A test-tube rack stands on three feet inside a glass tank, at (-90, 0) and (90, ±18.5) mm from the floor's centre. We need that foot, 1,500 a year.

Above it comes the rack's lower plate, 10 mm thick with an 8.2 mm hole, and on the plate a spacer with an M8 thread 18 deep. The foot must hold plate and spacer together. Users also screw it by hand into a post with an M8 thread 24 deep.

Height: 100 mm tubes rest 5.7 mm above the plate's underside. The outlets over them hang 130.3 above the floor, and the tubes should end 5 to 10 mm lower.

The flat of the floor ends 25.0 mm either side of the centre line and 96.5 from the middle. Beyond it the glass curves up, and the feet should use that to centre the rack. A full rack weighs under 1 kg. Solvent drips reach it.

Tube height settles the length. With the plate 18 mm up, a tube ends at 18 + 5.7 + 100 = 123.7, which is 6.6 mm under the outlets.

The floor settles the diameter. From 18.5 to the end of the flat at 25.0 there is 6.5 mm, so the foot should touch on a 13 mm circle. A 14 mm rod with a 0.5 mm chamfer does that, and the curved glass then keeps the rack in the middle.

The foot is turned from PP rod, which bears the solvents and is kind to the glass. Its M8 stud is 22 mm long: 10 pass through the plate and 12 hold in the spacer. In the post's 24 mm thread it goes fully home. A relief 2.5 mm wide under the thread lets the shoulder seat flat on the post.

The model, in FreeCAD:

```python
"""Rack foot, stud up. z = 0 is the shoulder under the plate, 18 above the tank's floor; x = y = 0 is the foot's own axis."""

import FreeCAD as App
import Part
from FreeCAD import Vector

M8 = (8, 1.25)
RELIEF_W = 2.5
EDGE = 0.5
ROD_D = 14
FOOT_H = 18
RACK_STUD = 22


def revolved(outline):
    """A round feature about z, from an outline of (diameter, z) points."""
    points = [Vector(d / 2, 0, z) for d, z in outline]
    bottom = Vector(0, 0, outline[0][1])
    top = Vector(0, 0, outline[-1][1])
    profile = Part.Face(Part.makePolygon([bottom, *points, top, bottom]))
    return profile.revolve(Vector(0, 0, 0), Vector(0, 0, 1), 360)


def root(size):
    """The diameter of a thread's relief and of its chamfered start."""
    return round(size[0] - 1.4 * size[1], 1)


def stud(size, end, shoulder=0):
    """Outline of a turned thread that stands on a shoulder, with relief and chamfer."""
    d, under, start = size[0], root(size), shoulder + RELIEF_W
    return [(under, shoulder), (under, start), (d, start), (d, end - (d - under) / 2), (under, end)]


foot = Part.makeCylinder(ROD_D / 2, FOOT_H, Vector(0, 0, -FOOT_H))
foot = foot.makeChamfer(EDGE, [e for e in foot.Edges if e.CenterOfMass.z < -FOOT_H + EDGE])
foot = foot.fuse(revolved(stud(M8, RACK_STUD))).removeSplitter()

result = foot
Part.show(result)
```
